- Carrier of a cooker's control panel, built up on the bench and fitted from the front.
- Datum: x from the panel's middle, s up the sloping front.
- Opening in the front: 66 wide, s = 113 to 359. The plate lies over it and must seal against spray.
- Circuit board behind, on six M3 standoffs at x = ±27, s = 127.5, 228, 321.5.
- Twelve rubber keys, 12.5 across with 14.8 skirts behind: x = ±14.5 at s = 321.5; ±7.65 and ±22.95 at 304 and 285.5; ±15.3 at 127.5.
- Two knob bushes, 7 across: x = 9, s = 256.5 and 201.
- Ten lamps: x = -16.5, from s = 147.5, 13.1 apart.
- Display window, 52 x 19 x 0.5, at s = 340, set in from the front.
- A 0.5 mm printed overlay covers it.
- Pressed by fingers all day; 500 yearly.

Keys are pressed all day over a 66 mm wide opening, so the carrier is metal: 1.5 mm 304 stainless, laser cut flat. It also holds the pressed-in standoffs, which a thin plastic sheet would not.

The outline is 76 x 268 mm. It overlaps the opening by 5 mm at the sides and by 8.5 and 13.5 mm below and above, which gives sealing tape an unbroken path all round. The board hangs on the plate, so the whole panel goes in or comes out as one unit.

Key holes are 12.9 mm: the keys move freely, but their 14.8 mm skirts can't pull through. The window's cut-out is 49 x 16 mm, which leaves a 1.5 mm ledge for the window to rest on, level with the overlay. Lamp holes are 3.2 mm and the holes for the knobs' bushes 8 mm.

The holes leave a gap of 0.5 mm round each knob's bush, which would let spray in, as the knob only shelters it. So each bush carries a ring of closed-cell silicone sponge, 7 mm inside, 12 mm outside and 6 mm thick. It is slipped on before the board is screwed to its standoffs, which squeezes it by a third, into the 4 mm between the plate and the encoder's body. It bears on 2 mm of plate all round the hole.

The part in build123d (millimetres):

```python
"""Panel plate. It carries keys, window and board as one module, which is built on the bench and goes in from the front."""

from build123d import *

def places(at, points):
    """Where points of a piece lie on the plate that carries it."""
    return [tuple(round(v, 3) for v in (at * Pos(*point)).position)[:2] for point in points]


SHEET = 1.5
STANDOFF_HOLE = 4.2
PANEL_W = 76
PANEL_L = 268
PANEL_S = 238.5
WINDOW_W, WINDOW_L, WINDOW_S, WINDOW_LEDGE = 52, 19, 340, 1.5
KEY_HOLE = 12.9
KEY_PITCH = 15.3
KEYS = [(x, 321.5) for x in (-14.5, 14.5)] + [(KEY_PITCH * (k - 1.5), s) for s in (304, 285.5) for k in range(4)] + [(x, 127.5) for x in (-KEY_PITCH, KEY_PITCH)]
LAMP_HOLE = 3.2  # the lamps shine through the closed overlay
LAMPS = [(-16.5, 147.5 + 13.1 * k) for k in range(10)]
KNOBS = [(9, 256.5), (9, 201)]  # power, speed
ENCODER_BUSH = 7  # a sponge ring behind the plate seals the gap round it
CONTROL_S = 236
CONTROL_HOLES = [(x, s - CONTROL_S) for s in (127.5, 228, 321.5) for x in (-27, 27)]


def panel_openings(ledge):
    with BuildSketch() as openings:
        with Locations(*KEYS):
            Circle(KEY_HOLE / 2)
        with Locations(*KNOBS):
            Circle(ENCODER_BUSH / 2 + 0.5)
        with Locations((0, WINDOW_S)):
            RectangleRounded(WINDOW_W - 2 * ledge, WINDOW_L - 2 * ledge, 1.5)
    return openings.sketch


def panel_face(ledge):
    with BuildSketch() as face:
        with Locations((0, PANEL_S)):
            RectangleRounded(PANEL_W, PANEL_L, 3)
        add(panel_openings(ledge), mode=Mode.SUBTRACT)
    return face.sketch


with BuildPart() as plate:
    extrude(panel_face(WINDOW_LEDGE), SHEET)
    with Locations(*LAMPS):
        Hole(LAMP_HOLE / 2)
    with Locations(*places(Pos(0, CONTROL_S), CONTROL_HOLES)):
        Hole(STANDOFF_HOLE / 2)

result = plate.part
```
